A bench unit shines ultraviolet up through a glass work surface, and this part carries the glass, closes the base's 620 x 540 mm top and limits the light to a window round boards of up to 400 x 300 mm. The base offers a ledge 30 mm wide all round, with M4 threads 9 mm in from each side, at 70, 270 and 470 mm from the front; the 3.8 kg glass, 592 x 512 mm, lies on a rubber bed 6 mm thick that runs 15 to 30 mm in from the edge, and a suction fitting with a nut 18.5 mm across its corners hangs from it 217 mm left of centre and 45 mm from the front. A hand may lean on the glass with 200 N, a frame hinged at the rear closes over it with screw heads 11.7 mm above the ledge, and glass and part must lift out together for service with that frame raised; 200 are made a year.

The load here is 200 N from a hand plus 37 N of glass, and it need not bend the sheet at all. The rubber bed lies wholly above the base's 30 mm ledge, so the force passes straight through the plate. That lets me use 1.2 mm DC01 steel, laser cut, bent and powder coated black.

The window is 460 x 400 mm, which leaves 30 mm at the sides of the largest board and 50 mm at front and rear. An edge 10 mm high is turned up on all four sides. It stiffens a plate that has lost its middle, and stays 1.7 mm below the frame's screw heads.

Six 4.5 mm holes lie along the sides only, because a row at the rear would sit under the hinged frame, out of a driver's reach. A 28 mm hole lets the suction fitting pass with the glass, with about 4.7 mm free round the nut's corners. The cut edges of outline and window are broken by 0.3 mm, as people handle the tray in service.

The part in CadQuery (millimetres):

```python
"""Glass tray, as it stands in the unit: x from the middle, y from the front, z from the bench. The base's ledge lies at BASE_TOP."""

import cadquery as cq

W, D, BASE_H = 620, 540, 149
T = 1.2  # steel sheet, bent at an inside radius of T
RELIEF, SEAM = 3, 0.3  # at the corners of a folded box
EDGE_BREAK = 0.3  # the tray is too large to tumble: its cut edges are brushed by hand
FOOT_H = 15
BASE_Z = FOOT_H + T
BASE_TOP = BASE_Z + BASE_H
M4 = 4.5
TRAY_H, WINDOW = 10, (460, 400)
TRAY_IN, TRAY_PITCH = 9, 200  # screws along the sides only: with the frame up, tray and glass lift out for service
GAUGE_AT = (-217, 70)
PORT_Y = 45

SIDES = (-1, 1)
TRAY_SPOTS = [(s * (W / 2 - TRAY_IN), D / 2 + k * TRAY_PITCH) for s in SIDES for k in (-1, 0, 1)]


def block(x, y, z0, z1):
    return cq.Workplane("XY", origin=(0, 0, z0)).box(x, y, z1 - z0, centered=(True, True, False))


def break_edges(sheet):
    """Chamfers both sides of every cut except the round holes, which stay square."""

    def across(edge):
        return abs(edge.Length() - T) < 0.001

    cuts = sheet.faces().filter(lambda face: sum(across(edge) for edge in face.Edges()) == 2)
    return cuts.edges().filter(lambda edge: not across(edge)).chamfer(EDGE_BREAK)


def channel(width, length, bend):
    """Sheet channel along Y, open above. Its walls have the full length, its floor and bends only the length bend."""
    inside = block(width - 2 * T, length, T, 2 * TRAY_H).edges("|Y and <Z").fillet(T)
    relief = block(width, length, 0, RELIEF).cut(block(width, bend, 0, RELIEF))
    return block(width, length, 0, TRAY_H).edges("|Y and <Z").fillet(2 * T).cut(inside).cut(relief)


# floor and sides
tray = channel(W, D, D - 2 * RELIEF)

# front, floor and rear: above their bends, front and rear reach out to the sides
tray = tray.union(
    channel(D, W - 2 * (T + SEAM), W - 2 * RELIEF).rotate((0, 0, 0), (0, 0, 1), 90)
).translate((0, D / 2, BASE_TOP))

window = block(*WINDOW, 0, T).edges("|Z").fillet(2).translate((0, D / 2, BASE_TOP))
floor = cq.Workplane("XY", origin=(0, 0, BASE_TOP))
screws = floor.pushPoints(TRAY_SPOTS).circle(M4 / 2).extrude(T)
port = floor.center(GAUGE_AT[0], PORT_Y).circle(28 / 2).extrude(T)
tray = tray.cut(window).cut(screws).cut(port)

result = break_edges(tray)
```
